On our radial drill the splined tail of the spindle sticks out of the gearbox's top, where a sleeve or a hand could touch it. Please design the guard over it.

Take the cover's top face and the spindle's axis as datum. The tail is 32 mm across. It stands 160 mm above the face with the quill up and sinks from there as the drill is fed. It turns at up to 2015 rpm.

It comes out through a 38 mm opening that leads straight into the gearbox, so coolant and chips must not get in from above. The cover has three M5 threads at a radius of 32 mm and 120° apart. They go right through the cover, which is 12.5 mm thick there, into the room of the bearing below.

The guard carries no load beyond a knock or a hand leaning on it. The shop runs two shifts, and we build 120 machines a year with one guard each.

A closed cap keeps hands off the turning tail and also keeps coolant from falling into the opening below it. I turn it from one bar of free-cutting steel, so foot, tube and top have no joint that could leak, and blacken it.

I bed the foot on sealing compound and fit the three screws with thread sealant. On a dry foot, coolant that lies on the cover would creep in under it, and also past the screws, as their threads open into the gearbox. The compound is spread thinly all round the screw holes but ends 3 mm short of the bore, so that none is squeezed into the gearbox.

The bore is 40 mm, which leaves 4 mm round the 32 mm tail. It is 171 mm deep, so the tail at its highest ends 11 mm below the 5 mm top. The whole guard is 176 mm high.

The tube is 50 mm outside for the lower part and 48 mm above, which gives walls of 5 and 4 mm. That is stiff enough for a leaning hand.

The foot is a flange of 78 x 6 mm with three 5.5 mm holes at the given radius. An M5 cap screw's head is 8.5 mm wide, so it sits on the flange with 2.7 mm to spare beside the tube.

The part in FreeCAD (millimetres):

```python
"""Spindle guard."""

import math
import FreeCAD as App
import Part
from FreeCAD import Vector


def toward(start, length, angle):
    """The point that lies so far from start, at that angle."""
    return (start[0] + length * math.cos(math.radians(angle)), start[1] + length * math.sin(math.radians(angle)))


def circle_of(count, radius, start=0, centre=(0, 0)):
    return [toward(centre, radius, start + 360 * k / count) for k in range(count)]


CLEAR = {3: 3.4, 4: 4.5, 5: 5.5, 6: 6.6, 8: 9, 10: 11, 12: 13.5, 16: 17.5, 24: 26}
GUARD_H = 176
GUARD_SCREWS = circle_of(3, 32, 90)


def holes(d, start, end, at=((0, 0),)):
    return [Part.makeCylinder(d / 2, end - start, Vector(x, y, start)) for x, y in at]


def turned(profile):
    """Revolves a closed profile of (r, z) about z."""
    points = [Vector(r, 0, z) for r, z in profile]
    face = Part.Face(Part.makePolygon(points + points[:1]))
    return face.revolve(Vector(0, 0, 0), Vector(0, 0, 1), 360)


def stepped(start, *steps, lead=0.5):
    """The profile of a shaft or bore from (diameter, end) steps, with a lead-in at both ends."""
    corners, z = [], start
    for d, end in steps:
        corners += [(d / 2, z), (d / 2, end)]
        z = end
    if lead:
        first, last = corners[0][0], corners[-1][0]
        corners = [(first - lead, start), (first, start + abs(lead)), *corners[1:-1], (last, z - abs(lead)), (last - lead, z)]
    return [(0, start), *corners, (0, z)]


# The foot is bedded on sealing compound, and its screws are fitted with thread sealant.
guard = turned(stepped(0, (78, 6), (50, 62), (48, GUARD_H), lead=1.5))
guard = guard.cut(holes(40, 0, GUARD_H - 5))
guard = guard.cut(holes(CLEAR[5], 0, 6, GUARD_SCREWS))

result = guard.removeSplitter()
Part.show(result)
```
